- Seals six microphones on a circuit board against the inside of a robot's head cover, so that each hears only through its own port.
- The microphones lie evenly on a circle of 16 mm radius about the board's centre, the first 30° off the board's short axis.
- The board is 78 × 44 mm, with screw heads at 34 mm either side of the centre on its long axis, 5.7 mm across.
- The cover has a 1.5 mm port over each microphone. Cover and board are parallel, with a gap of about 2.8 mm that varies with the build.
- It must not push the board hard or cover a port if it is stuck on slightly askew.
- Indoor use; one per robot, 3,000 a year.

A gap that varies calls for something soft, so this is foam, cut on a steel-rule die. It is 4 mm thick and is squeezed by about 30% in the 2.8 mm gap, which leaves it sealing if the gap opens a little.

Each microphone gets a 7.5 mm hole. A 1.5 mm port stays clear even when the gasket sits 3 mm off. Between neighbouring holes 8.5 mm of foam remains, and at least 3 mm to the outer edge, so each port is closed off from the others and from the inside of the head.

A 17 mm hole in the middle takes away foam that seals nothing and so lowers the force on the board. The outline, 46 × 42 mm with 16 mm corners, stays inside the board and clear of its screw heads.

The model, in build123d:

```python
"""Microphone gasket."""

from math import cos, radians, sin
from build123d import *

MIC_RING_R = 16
MIC_COUNT = 6
MIC_GASKET_T = 4
CUT = Mode.SUBTRACT


def around(radius, angle):
    """A point in plan, at an angle from -y (the board's short axis) toward +x."""
    return radius * sin(radians(angle)), -radius * cos(radians(angle))


MICS = [around(MIC_RING_R, 30 + 360 * k / MIC_COUNT) for k in range(MIC_COUNT)]


def pierce(points, diameter):
    """Round holes in the open sketch."""
    with Locations(points):
        Circle(diameter / 2, mode=CUT)


with BuildPart() as gasket:
    with BuildSketch():
        RectangleRounded(46, 42, 16)
        pierce(MICS, 7.5)
        pierce([(0, 0)], 17)
    extrude(amount=MIC_GASKET_T)

result = gasket.part
```
